- Bottom plate of a racing quadcopter's hub. It closes the clamp under four separate arms.
- Datum: hub centre, x aft, y to the right.
- Arms: 4 mm thick, 19.5 mm wide, on lines 53° either side of the x axis, fore and aft. Their blunted tips end about 3 mm short of the centre planes' crossing.
- M3 screws come up through this plate at (±15.25, ±15.25) and (±10.6, ±22.6), two per arm.
- Above the arms lies a 2 mm plate. The outer screws are 12 mm long and must fill a 4 mm nut on top of it, so this plate may be 2 mm thick at most.
- Load: 10 N upward on each arm, 110 mm from the centre.
- It is the underside of the machine and meets the ground; dry weather.
- 3,000 a year.

Upward thrust bends the arms so that this plate is pulled and the upper one pressed. The worst section is the waist beside the centre hole, where the two arms of one side pull together: 2 x 10 x 88 = 1,760 N mm, over 5.75 mm between the plates' mid-planes, is 306 N. Across 15.9 x 1.5 mm it makes 13 MPa, so 1.5 mm sheet is enough and leaves the nuts fully filled.

I rout it from carbon-epoxy sheet, listed as phenolic laminate, the shop's nearest grade. The outline is an X that follows the arm edges and stops 29 mm from the centre, so hardly any material hangs beyond the arms. The lobe corners have a 4.5 mm radius. One corner of each lobe is nearly concentric with the outer screw, which leaves about 3 mm of land round that hole. The crotches between the lobes are rounded to 3 mm, which a small cutter runs through without stopping and which avoids a notch where the plate is pulled. The centre hole is 10 mm across.

CAD program (build123d, mm):

```python
"""Lower hub plate."""

import math
from build123d import *

THIN_T = 1.5
M3_HOLE = 3.2
ARM_ANGLE = 53
ARM_W = 19.5
BOLT_ALONG, BOLT_ACROSS = 24.4, 5.1
STACK = 30.5  # standard 30.5 x 30.5 M3 flight stack
HUB_REACH = 29
HUB_LOBE_R = 4.5
HUB_CROTCH_R = 3
HUB_HOLE = 10
QUADRANTS = [(1, 1), (-1, 1), (-1, -1), (1, -1)]


def turned(x, y, angle):
    c, s = math.cos(math.radians(angle)), math.sin(math.radians(angle))
    return x * c - y * s, x * s + y * c


def four(x, y):
    return [(sx * x, sy * y) for sx, sy in QUADRANTS]


def mirrored(corners):
    return [(-x, y, r) for x, y, r in reversed(corners)]


def all_round(quarter):
    """The whole outline from the corners of its first quadrant."""
    half = quarter + mirrored(quarter)
    return list(dict.fromkeys(half + [(-x, -y, r) for x, y, r in half]))


def outline(corners):
    """A sketch through corners (x, y, radius)."""
    with BuildSketch() as sketch:
        Polygon(*[c[:2] for c in corners], align=None)
        for x, y, radius in corners:
            if radius:
                fillet(sketch.vertices().sort_by_distance((x, y, 0))[0], radius)
    return sketch.sketch


SIN, COS = math.sin(math.radians(ARM_ANGLE)), math.cos(math.radians(ARM_ANGLE))
STACK_HOLES = four(STACK / 2, STACK / 2)
BOLT_HOLES = four(*turned(BOLT_ALONG, BOLT_ACROSS, ARM_ANGLE))
SIDE_CROTCH = (0, ARM_W / 2 / COS, HUB_CROTCH_R)
HUB_LOBE = (*turned(HUB_REACH, ARM_W / 2, ARM_ANGLE), HUB_LOBE_R)

quarter = [(ARM_W / 2 / SIN, 0, HUB_CROTCH_R), (*turned(HUB_REACH, -ARM_W / 2, ARM_ANGLE), HUB_LOBE_R), HUB_LOBE, SIDE_CROTCH]
with BuildPart() as plate:
    extrude(outline(all_round(quarter)), THIN_T, dir=(0, 0, 1))
    with BuildSketch():
        Circle(HUB_HOLE / 2)
        with Locations(*STACK_HOLES, *BOLT_HOLES):
            Circle(M3_HOLE / 2)
    extrude(amount=THIN_T, mode=Mode.SUBTRACT)

result = plate.part
```
